- Carries the front of a steel bowl on the cradle of a wafer dryer's chamber module. Two people lift the module, so weight counts.
- Datum: the bowl's axis, and its mouth.
- Bowl: 290 mm outside diameter. It is lowered in from above, slid 40 mm back and bolted only at its rear, so here it just rests.
- A drain trough hangs under the bowl, 84 mm wide and reaching 182 mm below the axis. It must stay free.
- Cradle sides: two upright 304 plates, 6 mm thick, inner faces 200 mm apart, top edges 125 mm and lower edges about 275 mm below the axis. Their front edges lie 34 mm behind the mouth, and openings in them begin at 63 mm.
- Load: about 435 N down: 200 N of bowl and door, plus 100 N on the open door's handle, levered 576:245.
- Cleanroom, 20 °C, occasional drips of pure water.
- 80 a year.

The bowl needs a cradle-shaped rest with a gap for the trough, and it must drop in from above. A flat plate does this. I laser-cut it from 6 mm 304, the same steel and thickness as the cradle sides, and weld it between them at 200 mm width.

The top edge follows the bowl at 145 mm radius, on two arcs of about 31 mm, one each side of the trough. The pressure there is 435 / (2 x 31 x 6), about 1 MPa, so the bowl needs no pad.

The slot between the arcs is 90 mm wide and ends 185 mm below the axis. That leaves the trough 3 mm at each side and below. The plate stops 270 mm below the axis, 5 mm above the sides' lower edges.

A window of 150 x 44 mm takes out 0.3 kg. It leaves a bridge of 21 mm under the slot, which ties both halves together.

The model, in build123d:

```python
"""Saddle. The bowl's axis runs through the origin along z, and y points up.
z = 0 is the plate's rear face, 44 mm behind the bowl's mouth; z points toward the mouth."""

from build123d import *

def whole(half):
    """A symmetric outline from its right half, given from the bottom up."""
    return [*half, *[(-x, y) for x, y in reversed(half)]]


BOWL_BORE = 286
BOWL_WALL = 2
BOWL_R = BOWL_BORE / 2 + BOWL_WALL
TROUGH_W = 84
TROUGH_LOW = -182
CRADLE_X = 100
CRADLE_T = 6
CRADLE_SILL = -125

with BuildPart() as saddle:
    with BuildSketch():
        Polygon(*whole([(CRADLE_X, -270), (CRADLE_X, CRADLE_SILL)]), align=None)
        Circle(BOWL_R, mode=Mode.SUBTRACT)
        RectangleRounded(TROUGH_W + 6, 6 - 2 * TROUGH_LOW, 6, mode=Mode.SUBTRACT)
        with Locations((0, -228)):
            RectangleRounded(150, 44, 12, mode=Mode.SUBTRACT)
    extrude(amount=CRADLE_T)

result = saddle.part
```
